This lid closes the motor cover of a 24 V actuator and comes off for wiring and for changing the motor. The datum is the flat top of the cover's rim.

- Rim: an oval, 75.4 x 88.6 mm outside, 2.5 mm wide. At each end, its side may carry a moulding scar 5 mm wide and 0.5 mm proud.
- Seal: an O-ring of 1.5 mm cord on the rim, to be squeezed 10 to 30%.
- Four posts in the cover, on a 39 x 65 mm rectangle inside the seal, take 2.9 x 13 mm tapping screws to a depth of 10 mm. Heads are 5.5 mm across and 2.4 mm high, on sealing washers 6 mm across and 0.5 mm thick.
- A cable gland's boss begins 16 mm below the rim on one long side.
- Headroom: 26 mm above the rim.
- Splashes from any side (IP44); live board beneath.
- 5,000 a year.

The lid must keep splashes off a live board and still come off with a screwdriver. It is moulded in PC-ABS V0, a flame-retardant grade.

A skirt hangs 9.5 mm over the joint, so water has to climb before it meets the seal, and it still ends 6.5 mm above the gland's boss. It clears the rim by at least 0.2 mm. A shallow pocket inside each end leaves 0.6 mm for the cover's moulding scar.

The seal's groove is 1.15 mm deep. With the lid down on the rim, the 1.5 mm cord is squeezed by 23%.

The screws stand inside the seal, so each needs a flat seat for its washer. The seats lie in recesses with 2.5 mm of plastic beneath; with the 0.5 mm washer, a 13 mm screw reaches 10 mm into its post. The seal's groove runs under the outer edge of each seat: there 1.35 mm is left, and the wall between groove and screw hole is only 0.5 mm thick. Between the bosses the underside is hollowed to leave a 2.5 mm top, as a thick slab would sink in cooling.

The part in build123d (millimetres):

```python
"""Lid. z points up, and the top of the cover's rim lies at z = 143.5."""

from build123d import *

WALL = 2.5
COVER_RIM = (143.5, 37.7, 44.3)
LID_SKIRT, LID_TOP, LID_EDGE_R = (134, 39.7, 46.3), (150, 39.3, 45.9), 6.5
LID_SCREWS = (39, 65)
LID_RECESS_D = 6.5
LID_SEAT_Z = 146
LID_GROOVE_W = 2
LID_GROOVE_DEPTH = 1.15
GATE_POCKET_W, GATE_POCKET_GAP = 7, 0.6
LID_POSTS = [(x * LID_SCREWS[0] / 2, y * LID_SCREWS[1] / 2) for x in (1, -1) for y in (1, -1)]
ON_BASE = (Align.CENTER, Align.CENTER, Align.MIN)


def half(*points, plane=Plane.XZ):
    """A half section through (diameter, z) points, to be revolved."""
    return Face(Wire.make_polygon([plane.from_local_coords((d / 2, z)) for d, z in points]))


def oval(row, inset=0.0):
    """The outline of the cover or lid at one (height, half width, half length)."""
    z, a, b = row
    return Face(Wire([Edge.make_ellipse(b - inset, a - inset, Plane((0, 0, z), x_dir=(0, 1, 0)))]))


LID_SEAL_INSET = LID_GROOVE_W / 2 + 0.2


def lid_body():
    with BuildPart() as body:
        loft([oval(LID_SKIRT), oval(LID_TOP)])
        fillet(body.edges().sort_by(Axis.Z)[-1], LID_EDGE_R)
    return body.part


def lid_room():
    """The skirt's room with a pocket at each end for the cover's gate scar, the groove for the seal and the hollow between the screw bosses."""
    z, a, b = COVER_RIM
    with BuildPart() as room:
        loft([oval(COVER_RIM, 4), oval((LID_TOP[0] - WALL, a, b), 4.5)])
        with Locations(*[(x, y, z) for x, y in LID_POSTS]):
            Cone(LID_RECESS_D / 2 + 1.6, LID_RECESS_D / 2 + 1.8, LID_TOP[0] - z, align=ON_BASE, mode=Mode.SUBTRACT)
        loft([oval((LID_SKIRT[0], a, b), -0.35), oval(COVER_RIM, -0.2)])
        with BuildSketch(Plane.XY.offset(z)):
            RectangleRounded(GATE_POCKET_W, 2 * (b + GATE_POCKET_GAP), 1)
        extrude(amount=LID_SKIRT[0] - z, taper=-0.5)
        edges = [oval(COVER_RIM, LID_SEAL_INSET + way * LID_GROOVE_W / 2).outer_wire() for way in (-1, 1)]
        extrude(Face(edges[0], edges[1:]), LID_GROOVE_DEPTH, dir=(0, 0, 1))
    return room.part


def lid_holes():
    hole = half((0, COVER_RIM[0]), (3.2, COVER_RIM[0]), (3.2, LID_SEAT_Z), (LID_RECESS_D - 0.2, LID_SEAT_Z), (LID_RECESS_D, LID_TOP[0]), (0, LID_TOP[0]))
    return [Pos(x, y) * Solid.revolve(hole, 360, Axis.Z) for x, y in LID_POSTS]


with BuildPart() as lid:
    add(lid_body())
    add([lid_room(), *lid_holes()], mode=Mode.SUBTRACT)

result = lid.part
```
